The nose of a delivery robot's battery drawer shuts the front of its case, carries the connector and guides about 6 kg of battery into its port by hand. The case measures 272 × 52 mm with both upper corners cut off by 9 mm, and has M4 threads 86 mm either side of its middle and 21 mm above and below, behind a flat rubber seal; the port is 1.5 mm larger all round, with a 1 mm lead-in. The connector's foot, 68 × 20 mm, stands 8 mm ahead of the seal and 10 mm above the middle, on M4 screws from behind, 56 mm apart, with its leads through the centre; a 12.7 mm stick-on vent also needs a place, the cells must stay dry, and 150 noses are made a year.

The drawer is pushed in blind, so the nose must find the port and take knocks at its edges. I mill it from 6061 plate, 8 mm thick as the connector asks, in one set-up.

All round, the sides slope in by 4 mm at 30° to the direction of travel, cut with a 60° chamfer mill. With the port's play and lead-in, that catches a drawer held 6 mm aside. The outline repeats the case's cut corners, so an upside-down drawer is refused at once.

The four case screws have low button heads and sit in 9 mm recesses, 5 mm deep, so their heads can't catch on the port. Close to the edge, these recesses run out through the taper, where a cap head would stand out by nearly 2 mm; 3 mm of metal stays under the heads. The back is flat for the seal.

A 14 mm hole passes the leads behind the connector, whose foot is bedded in sealant round this hole and round both its screws. A 6 mm hole, 60 mm to one side, breathes through the vent.

The part in CadQuery (millimetres):

```python
"""Pack end. The drawer's nose; its taper finds the port from 6 aside."""

import math
import cadquery as cq

SIDES = (1, -1)
PACK_W = 272
PACK_H = 52
PACK_Z = 144
PACK_PLATE_T = 3
PACK_KEY = 9
PACK_END_T = 8
PACK_LEAD = 4
PACK_LEAD_ANGLE = 30
PACK_SCREWS = [(s * 86, v * 21) for s in SIDES for v in SIDES]
PACK_VENT_X = -60
PACK_VENT_D = 6
PLUG_Z = 154
PLUG_PITCH = 56
CLEAR = {3: 3.4, 4: 4.5, 5: 5.5, 6: 6.6, 8: 9}


def tan(degrees):
    return math.tan(math.radians(degrees))


def outline(points, radius):
    """A closed polygon with rounded corners."""
    return cq.Sketch().polygon(points + points[:1]).vertices().fillet(radius)


def both_sides(half):
    """The corners of a shape that is symmetric about its second axis."""
    return half + [(-a, b) for a, b in reversed(half) if a]


def pack_section():
    """The case's outside corners. Its upper corners are cut off, as are the port's, so that it can't go in upside down."""
    w, h = PACK_W / 2, PACK_H / 2
    return both_sides([(w, -h), (w, h - PACK_KEY), (w - PACK_KEY, h)])


PLUG_SCREWS = [(s * PLUG_PITCH / 2, PLUG_Z - PACK_Z) for s in SIDES]

section = outline(pack_section(), PACK_LEAD + 1)
lead_t = PACK_LEAD / tan(PACK_LEAD_ANGLE)

end = (
    cq.Workplane("XY")
    .placeSketch(section)
    .extrude(PACK_END_T - lead_t)
    .faces(">Z")
    .workplane()
    .placeSketch(section)
    .extrude(lead_t, taper=PACK_LEAD_ANGLE)
)
end = (
    end.faces(">Z")
    .workplane(origin=(0, 0, PACK_END_T))
    .pushPoints(PACK_SCREWS)
    .cboreHole(CLEAR[4], 9, PACK_END_T - PACK_PLATE_T)
    .pushPoints(PLUG_SCREWS)
    .hole(CLEAR[4])
    .pushPoints([(0, PLUG_Z - PACK_Z)])
    .hole(14)
    .pushPoints([(PACK_VENT_X, 0)])
    .hole(PACK_VENT_D)
)

result = end
```
